One end of a vacuum interrupter has to be closed round its moving stem, with high vacuum inside and 1.0 MPa absolute of dry air outside. Measured from the plate's outer face, an alumina tube of 260 mm outside and 236 mm inside diameter ends 36 mm further in and is brazed to it; on the inside it also takes a bellows of 66 mm bore and 90 mm outside, and a shield of 120 mm bore and 220 mm outside. A stem guide fits a 70 mm bore, and a housing pulls on the outer face with 4.4 kN through four M8 screws on a 140 mm circle, inside a hood of 274 mm bore. The yearly number is 900.

Steel shrinks more than alumina as the brazed joint cools: about 10⁻⁵ × 124 mm × 780 K = 1 mm on the radius. A stiff edge would crack the ceramic. The plate therefore ends in a rim only 1.5 mm thick and 18 mm long, which meets the middle of the ceramic's wall and bends instead.

The disc itself is 18 mm thick. Under 1.0 MPa it sees about 1.24 × (124/18)² = 59 MPa, roughly doubled at the 70 mm bore, which annealed 304L carries. The steel is also clean in vacuum and brazes well.

The four M8 holes are blind, 14 mm deep, so 4 mm of metal still keeps the vacuum. Each screw takes 1.1 kN.

It is turned from a sawn slice of bar, drilled in a jig and baked out before brazing.

The model, in CadQuery:

```python
"""Moving end plate."""

import cadquery as cq

CERAMIC_R = 130
CERAMIC_WALL = 12
END_EDGE = 1.5
END_RIM, END_T, END_BORE = 18, 18, 70
BOTTLE_BOLT_R = 70

tapped = True

rim_r = CERAMIC_R - CERAMIC_WALL / 2
plate = (
    cq.Workplane("XY")
    .polyline([
        (END_BORE / 2, 1),
        (END_BORE / 2 + 1, 0),
        (rim_r + END_EDGE - 3, 0),
        (rim_r + END_EDGE, 3),
        (rim_r + END_EDGE, END_T + END_RIM),
        (rim_r, END_T + END_RIM),
        (rim_r, END_T + 1),
        (rim_r - 1, END_T),
        (END_BORE / 2, END_T),
    ])
    .close()
    .revolve(360, (0, 0, 0), (0, 1, 0))
)
if tapped:
    holes = (
        cq.Workplane("XZ")
        .polarArray(BOTTLE_BOLT_R, 45, 360, 4)
        .circle(8 / 2)
        .extrude(-14)
    )
    plate = plate.cut(holes)

result = plate
```
